Dusty air climbs a hose inside a cleaning robot and must turn into the filter box. Datum: centre of the inlet on the box's outer wall; x points away from the box, z up.

- Box wall: 2 mm sheet with a 38.6 mm hole. Four M4 threads at y = ±23, z = ±23.
- A dust bag's collar pushes on inside the box and needs about 14 mm beyond the wall's outer face.
- Hose: 38 mm bore, upright on the axis x = 31, its mouth at z = −30. It is pushed on and held by a 9 mm clip.
- Flow of 12 to 15 L/s with fine dust, under slight suction.
- Must come off with the hose for clearing blockages.
- 300 a year.

The air must turn 90° within 31 mm, with a spigot at both ends and a flange between. A moulding core could not leave that bend, and 300 a year would not repay a split tool. Printed in PA12 powder, the whole duct is one piece without a seam.

Both spigots are 38 mm outside, to fit the hose and pass the 38.6 mm hole. With 2 mm walls the bore is 34 mm, and 15 L/s runs at 0.015 / 0.000908 = 16.5 m/s.

The bend's centreline radius is 24 mm. With the 4 mm flange and 3 mm of straight tube, that uses up the 31 mm.

The lower leg runs 26 mm into the hose, enough for the 9 mm clip. The other end reaches 14 mm in from the wall's outer face, for the bag's collar. A 56 mm square flange carries the four screws in 4.5 mm holes.

The part in OpenSCAD (millimetres):

```openscad
// Elbow, drawn where it sits in the robot: the centre of the inlet is at (175, -80, 540), with x away from the box and z up.

$fn = 96;
eps = 0.01;

SIDES = [-1, 1];  // left, right
CLEAR_4 = 4.5;  // ISO 273 clearance hole

LID_X = 90;
HOSE_SPOT = [206, -80];
HOSE_BORE = 38;
HOSE_HIGH = 510;
BOX_L = 170;
BOX_REAR = LID_X + BOX_L / 2;
INLET = [BOX_REAR, HOSE_SPOT[1], 540];
ELBOW_R = 24;
ELBOW_FLANGE = 4;
ELBOW_SPIGOT = 14;

x = HOSE_SPOT[0];
y = HOSE_SPOT[1];
z = INLET[2];

// A rectangle with rounded corners, centred on the origin.
module pane(w, h, r) {
    offset(r = r) square([w - 2 * r, h - 2 * r], center = true);
}

// A round bar along the elbow's path, reaching so far past both ends.
module bend(d, over = 0) {
    start = BOX_REAR - ELBOW_SPIGOT - over;
    end = HOSE_HIGH - 26 - over;

    translate([start, y, z])
        rotate([0, 90, 0])
            cylinder(d = d, h = x - ELBOW_R - start + eps);
    translate([x - ELBOW_R, y, z - ELBOW_R])
        rotate([90, 0, 0])
            rotate_extrude(angle = 90)
                translate([ELBOW_R, 0]) circle(d = d);
    translate([x, y, end])
        cylinder(d = d, h = z - ELBOW_R - end + eps);
}

difference() {
    union() {
        translate(INLET)
            rotate([90, 0, 90])
                linear_extrude(ELBOW_FLANGE) pane(56, 56, 5);
        bend(HOSE_BORE);
    }
    bend(HOSE_BORE - 4, 1);

    // flange screws
    translate(INLET)
        rotate([90, 0, 90])
            for (i = SIDES, k = SIDES)
                translate([i * 23, k * 23, -1])
                    cylinder(d = CLEAR_4, h = ELBOW_FLANGE + 2);
}
```
